- Reduction gear in a toy's gearbox. One design must serve three places, so 600,000 a year.
- Runs loose on a fixed 2 mm steel pin. Datum: pin axis, and the underside of the part's larger toothed wheel; up is positive.
- Driven at the wheel by a 10-tooth pinion at 11.5 mm or a 12-tooth pinion at 12 mm. Turned by the 12-tooth pinion, it must reduce 3:1.
- Drives wheels of 36 teeth at 12 mm and 42 teeth at 13.5 mm, both 2 mm wide, lying from -3.2 to -1.2 mm.
- All mates: module 0.5, 20°; pinions shifted +0.3, wheels -0.3.
- Fixed posts end at -3.65 and +2.3 mm.
- Up to 2,200 rpm. Worst torque 28 N mm, with the motor stalled. Greased, indoors.

The centre distances and the 3:1 step give a 36-tooth wheel over a 12-tooth pinion. Twelve teeth at 20° would be undercut; a shift of (17 - 12) / 17 = 0.29 avoids that, so the pinion has +0.3. The wheel has -0.3, which keeps the centres standard.

The wheel is 2 mm wide. The pinion is 3.6 mm long, so it covers its mate by 0.4 mm at the free end and leaves 0.35 mm of end float between the posts.

At stall the pinion's teeth carry 28 / 3 = 9.3 N. Over 2 mm of face, with a form factor of about 0.3, that is 31 MPa, which acetal bears for a short stall. Acetal also runs on the steel pin without a bush, in a 2.12 mm bore. Wheel and pinion are moulded in one piece, so no joint has to pass the torque.

The part in CadQuery (millimetres):

```python
"""Compound gear."""

from math import acos, cos, pi, radians, sin, tan
import cadquery as cq

LEAD_IN = 0.3
FREE = 2.12
MODULE, SHIFT, BACKLASH, FACE, PINION_L = 0.5, 0.3, 0.06, 2, 3.6
PINION_TEETH = 12
GEAR_TEETH = 36


def slope(angle):
    return tan(radians(angle))


def turned(*profile):
    """A body of revolution about Z through (radius, height) corners."""
    return cq.Workplane("XZ").polyline(profile).close().revolve(360, (0, 0, 0), (0, 1, 0))


def bore(d, mouth, end):
    """A pin hole, d at its end, with a lead-in at its mouth."""
    way, r = LEAD_IN if end > mouth else -LEAD_IN, d / 2
    return turned((0, mouth), (r + LEAD_IN, mouth), (r, mouth + way), (r, end), (0, end))


def flank(teeth, module, shift, radii):
    """(radius, half angle of the tooth) along an involute flank of 20 degrees."""
    pitch, involute = module * teeth / 2, lambda angle: tan(angle) - angle
    base = pitch * cos(radians(20))
    half = (module * (pi / 2 + 2 * shift * slope(20)) - BACKLASH) / (2 * pitch) + involute(radians(20))
    return [(r, half - involute(acos(min(base / r, 1)))) for r in radii]


def toothed(plane, teeth, points):
    """A ring of teeth, the first on +X, from (radius, half angle) at the root, at the foot of the flank, on it, and at the tip."""
    def at(k, point, side):
        angle = 2 * pi * k / teeth + side * point[1]
        return point[0] * cos(angle), point[0] * sin(angle)

    root, foot, middle, tip = points
    ring = plane.moveTo(*at(-1, root, 1))
    for k in range(teeth):
        ring = (
            ring.lineTo(*at(k, root, -1))
            .lineTo(*at(k, foot, -1))
            .threePointArc(at(k, middle, -1), at(k, tip, -1))
            .lineTo(*at(k, tip, 1))
            .threePointArc(at(k, middle, 1), at(k, foot, 1))
            .lineTo(*at(k, root, 1))
        )
    return ring.close()


def spur(teeth, shift, low, high, addendum=1):
    pitch = MODULE * teeth / 2
    root, tip = pitch + MODULE * (shift - 1.25), pitch + MODULE * (shift + addendum)
    foot = pitch * cos(radians(20))
    points = flank(teeth, MODULE, shift, (root, foot, (foot + tip) / 2, tip))
    return toothed(cq.Workplane("XY", origin=(0, 0, low)), teeth, points).extrude(high - low)


result = (
    spur(GEAR_TEETH, -SHIFT, 0, FACE)
    .union(spur(PINION_TEETH, SHIFT, -PINION_L, 0, 0.9))
    .cut(bore(FREE, -PINION_L, FACE))
)
```
